Below the hollow spindle of a robot's panning head, inside a sealed hull, this part holds the reader of an angle encoder and a slip ring; it hangs from two M4 posts, 30 mm to each side of the spindle axis and 38 mm in front of it. The reader sits on top with M3 screws 13 mm to each side on the same line, and must be set to a gap of about 0.5 mm from a 51 mm ring on the spindle, while the slip ring's 44 mm flange lies underneath with three M3 screws on a 35 mm circle, through 4 mm holes in the flange, and its 16 mm rotor passes up into the spindle and is bonded there. Reader and slip ring weigh 40 g together, the cables pull lightly, and the spindle ends 1 mm above the plate; 120 are needed a year.

With 40 g to carry, the plate only has to keep two small units in place. I cut it by laser from 3 mm 5052 and tap it; no bends are needed. Three millimetres give six turns of M3, enough for the screws of reader and slip ring, without nuts.

The outline is widest at the posts and narrows behind the axis, where only the slip ring's flange needs support. All the posts' and reader's holes lie on one line, so the reader is held directly beside its supports.

The post holes are 5 mm for M4 screws. This play lets the fitter shift the whole plate until the reader's gap is right, and then tighten it. The slip ring's screws must be loose meanwhile and are tightened last, or the plate would push the slip ring off its rotor: the plate can shift 0.5 mm each way, and the flange's 4 mm holes give the same 0.5 mm round their M3 screws. The centre hole is 20 mm, which leaves 2 mm round the slip ring's rotor, more than the plate can shift.

The part in build123d (millimetres):

```python
"""Encoder plate."""

import math
from build123d import *

CLEAR = {2: 2.4, 2.5: 2.9, 3: 3.4, 4: 4.5, 5: 5.5, 6: 6.6, 8: 9, 10: 11}


def polar(r, degrees):
    return r * math.cos(math.radians(degrees)), r * math.sin(math.radians(degrees))


def circle_of(d, count, start=0):
    return [polar(d / 2, start + 360 * k / count) for k in range(count)]


def both_sides(points):
    """A left half (x > 0) and its mirror image, in order round the outline."""
    return [*points, *[(-p[0], *p[1:]) for p in points[::-1]]]


SHAFT_BORE = 16
ENCODER_PLATE_T = 3
ENCODER_POSTS, READER_SCREWS, SLIP_RING_SCREWS = [(-30, -38), (30, -38)], [(-13, -38), (13, -38)], circle_of(35, 3, 90)


def outline(corners, plane=Plane.XY):
    """A face from corners (x, y) or (x, y, radius)."""
    points = [c[:2] for c in corners]
    turns = sum(a[0] * b[1] - a[1] * b[0] for a, b in zip(points, points[1:] + points[:1]))
    with BuildSketch(plane) as face:
        Polygon(*(points if turns > 0 else points[::-1]), align=None)
        for corner in corners:
            if len(corner) > 2:
                fillet(face.vertices().sort_by_distance((*corner[:2], 0))[0], corner[2])
    return face.sketch


with BuildPart() as plate:
    extrude(outline(both_sides([(39, -50, 6), (39, -26, 6), (20, 26, 10)])), ENCODER_PLATE_T)
    for spots, d in ((ENCODER_POSTS, CLEAR[4] + 0.5), (READER_SCREWS + SLIP_RING_SCREWS, 3), ([(0, 0)], SHAFT_BORE + 4)):
        with Locations(*spots):
            Hole(d / 2)

result = plate.part
```
